Someone working in an open cabinet must not touch the fan that blows into it. Design the guard for its outlet.

Datum: fan axis and outlet face, angles counted from the x axis with y up. The frame is 119 square with 7.5 corner radii and has 4.5 holes on a 104.8 square, which take M5 thread-rolling screws with 10 mm heads. The air leaves between a motor plate of radius 28, flush with the face and warm, and the bore of radius 57. The rotor ends 6.5 inside the face.

Four struts, also flush, stand at −35°, 55°, 145° and 235°. The one at −35° has an open channel, 4 wide and 3.4 deep, in which the motor's leads lie; close it.

A 12 mm finger must stay out while 50 m³/h passes with little loss. There are 15 mm free behind the face. V-0, 230 V equipment, 50,000 a year.

Fingers ask for narrow gaps and the air for wide ones. Five rings of slots, 4.8 mm wide with 1.6 mm bars between them, stop a 12 mm finger and leave about 5,200 mm² open. The centre stays solid to radius 26.6, because the motor plate lets no air through there.

Spokes every 22.5° hold the bars, so the outermost bar spans only about 18 mm. The four spokes over the struts are 4.5 wide, and the one at −35° covers the 4 mm lead channel.

The plate is 2.5 mm thick, with a rim 1.5 wide and 3.5 high that stiffens its edge. Round each 5.5 mm hole a shallow seat leaves 2 mm under the screw's head.

It is injection moulded in PC-ABS V0, which stands the motor plate's warmth better than plain ABS. All slots run straight through with draft, so a simple two-plate mould makes it.

CAD program (build123d, mm):

```python
"""Guard."""

from build123d import *

WALL = 2
DRAFT = 1
RIM = 1.5
FAN = 119
FAN_R = 7.5
HOLES = 104.8
BORE_R = 57
STRUT_ANGLE = -35
CHANNEL_W = 4
GUARD_RIM, GUARD_T, GUARD_SEAT = 3.5, 2.5, 2  # plate behind the rim
GUARD_SLOTS, GUARD_PITCH, GUARD_GAP, SCREW_HOLE = 5, 6.4, 4.8, 5.5
CORNERS = GridLocations(HOLES, HOLES, 2, 2).locations


def level(z):
    return Plane.XY.offset(z)


def oblong(z, width, height, radius=0, at=(0, 0)):
    with BuildSketch(level(z)) as s:
        with Locations(at):
            RectangleRounded(width, height, radius) if radius else Rectangle(width, height)
    return s.sketch


def disc(z, radius, bore_radius=0):
    with BuildSketch(level(z)) as s:
        Circle(radius)
        if bore_radius:
            Circle(bore_radius, mode=Mode.SUBTRACT)
    return s.sketch


with BuildPart() as guard:
    extrude(oblong(0, FAN, FAN, FAN_R), GUARD_RIM, taper=DRAFT)
    extrude(oblong(GUARD_T, FAN - 2 * RIM, FAN - 2 * RIM, FAN_R - RIM), GUARD_RIM, mode=Mode.SUBTRACT)
    with BuildSketch(Plane.XZ):
        with Locations(*[(BORE_R - GUARD_GAP / 2 - i * GUARD_PITCH, GUARD_T / 2) for i in range(GUARD_SLOTS)]):
            Trapezoid(GUARD_GAP, GUARD_T, 88, rotation=180)
    revolve(mode=Mode.SUBTRACT)
    for i, width in enumerate((CHANNEL_W + 0.5, WALL, WALL, WALL) * 2):  # a wide spoke shuts the lead channel
        extrude(Rot(0, 0, STRUT_ANGLE + 22.5 * i) * oblong(0, 2 * BORE_R + 1, width), GUARD_T, taper=2)
    with Locations(CORNERS):
        Hole(SCREW_HOLE / 2)
    for corner in CORNERS:
        extrude(corner * disc(GUARD_T, 5.2), GUARD_SEAT - GUARD_T, taper=3, mode=Mode.SUBTRACT)

result = guard.part
```
